The positioning aerial of a drone stands on a thin carbon tube, 5.95 mm outside. I need the foot that holds this tube upright.

It sits on a flat aluminium pad, 32 mm wide and 30 mm long. Datum is the middle of the pad. Two M3 threads, 6.5 mm deep, lie 11.5 mm to either side of it, across the pad's width. The end of a 5 mm dowel is flush with the pad at the datum; it should be covered, so that it cannot work its way out.

The aerial's top is 260 mm above the pad. Aerial and tube weigh only 24 g, but people catch the mast with a sleeve when they handle the aircraft: allow 20 N at the top, from any side. It stands in rain and spray. One per aircraft, 100 a year.

A 20 N snag at 260 mm gives 5.2 N m at the pad. Over the 15 mm from the screws to the edge of a 30 mm flange, that pulls 5,200 / 15 = 347 N, or about 175 N on each M3 screw. A snag along the line of the screws puts about 195 N on one of them. Both are little for an M3.

The flange is 3 mm thick and as wide as the pad is long. A 14 mm boss rises to 23 mm, which leaves room beside it for the screws' 5.5 mm heads. The tube goes 18 mm, three diameters, into a 6 mm hole and is bonded there. The hole is blind, with 5 mm of metal under it, so the base covers the dowel and keeps it in.

All but the two screw holes is round, so the part is turned from 6061 bar and drilled in a jig.

CAD program (CadQuery, mm):

```python
"""Mast base."""

import cadquery as cq

CLEAR = {3: 3.4, 4: 4.5, 5: 5.5}
BAND_L = 30
MAST_D = 6
MAST_FLANGE = (BAND_L, 3)
MAST_BOSS = (14, 23)
MAST_DEEP = 18
MAST_SCREW_Y = 11.5


def half_section(*points):
    """A sketch through (radius, z) points, to be revolved about z."""
    return cq.Workplane("XZ").polyline(points).close()


MAST_SCREWS = [(0, s * MAST_SCREW_Y) for s in (-1, 1)]
MAST_SIDE = [
    (MAST_BOSS[0] / 2 - 1, MAST_BOSS[1]),
    (MAST_BOSS[0] / 2, MAST_BOSS[1] - 1),
    (MAST_BOSS[0] / 2, MAST_FLANGE[1]),
    (MAST_FLANGE[0] / 2, MAST_FLANGE[1]),
    (MAST_FLANGE[0] / 2, 0),
]


def make_mast_base():
    return (
        half_section((0, MAST_BOSS[1]), *MAST_SIDE, (0, 0))
        .revolve(360, (0, 0), (0, 1))
        .faces(">Z")
        .workplane()
        .hole(MAST_D, MAST_DEEP)
        .faces("<Z")
        .workplane()
        .pushPoints(MAST_SCREWS)
        .hole(CLEAR[3])
    )


result = make_mast_base()
```
